A laboratory plate stored at -20 °C and wiped with 70% ethanol must carry a machine-readable code, 65 x 12 mm with its quiet zones, on its right end wall. That wall is smooth polypropylene, flat for 77.8 mm between its rounded corners. Measured up from the plate's base, the flat begins at 3.1 mm, above a fillet, and ends at 43 mm. The code must stay flat and attached until the plate is thrown away after one use. Each plate carries one, so 20,000 are needed a year.

The code needs a printable face that survives cold and alcohol, so the choice is polyester label stock: a 0.08 mm face on 0.02 mm of freezer-grade acrylic adhesive made for polypropylene. Paper would soak up the ethanol.

At 77 x 15 mm the label holds the 65 x 12 mm code with 6 mm to spare at each end and 1.5 mm above and below. It also stays on the flat wall, with 0.4 mm left at each side when centred. Any longer and its ends would soon bend round the corners, where they could start to lift.

It is a plain rectangle, kiss-cut on its liner from printed roll. The corners are rounded to 0.5 mm, which suits a bent steel rule and leaves no sharp tip for a wipe to catch. Adhesion after freezing and wiping is still to be tested.

The model, in OpenSCAD:

```openscad
// Barcode label.

$fn = 96;

// freezer-grade acrylic adhesive for PP, PET face
label_plies = [0.02, 0.08];
barcode_l = 77;
barcode_h = 15;
label_t = label_plies[0] + label_plies[1];
label_r = 0.5;

module sheet() {
    linear_extrude(height = label_t)
        offset(r = label_r)
            square([barcode_l - 2 * label_r, barcode_h - 2 * label_r], center = true);
}

sheet();
```
